- Two aluminium castings, a robot's forearm tube and its wrist housing, are bolted face to face. This part puts them on one axis.
- Datum: the joint plane.
- Each casting has a 90 mm bore, 6 mm deep from that plane. Behind it the tube narrows to 82 mm and the housing to about 78.
- The faces must meet fully; the bolts carry the load.
- Wires pass through the middle and need 70 mm clear.
- The joint is opened for repairs, so the part must come out by hand.
- Aligned once, then still. Clean and dry inside.
- Annual quantity: 300.

With a loose ring, both castings get the same plain bore. A spigot on one of them would stand proud of its face and make that face harder to machine.

The ring only locates, so 6061 turned from tube is ample, and it expands with the aluminium around it. The outside is 89.96 mm, which leaves 0.04 mm in a 90 mm bore: close enough to centre, loose enough to pull out by hand.

The two bores are 12 mm deep together. I make the ring 11.6 mm long, so 0.4 mm stays free and the bolted faces always meet first.

An 80 mm bore leaves a wall of 5 mm, stiff enough to stay round on the lathe, and 10 mm more than the wires need. The narrower castings behind it keep the ring in place. All four edges have 0.5 mm chamfers, which lead it into the bores and spare the wires.

The model, in FreeCAD:

```python
"""Centring ring."""

import FreeCAD as App
import Part
from FreeCAD import Vector

LEAD_IN = 0.5
TUBE_END_PILOT = 90
PILOT_PLAY = 0.04

outside = Part.makeCylinder((TUBE_END_PILOT - PILOT_PLAY) / 2, 2 * 5.8, Vector(0, 0, -5.8))
inside = Part.makeCylinder(80 / 2, 2 * 5.8, Vector(0, 0, -5.8))
piece = outside.cut(inside)

# the rims of both ends, outside and inside
rims = [e for e in piece.Edges if isinstance(e.Curve, Part.Circle)]
result = piece.makeChamfer(LEAD_IN, rims)
Part.show(result)
```
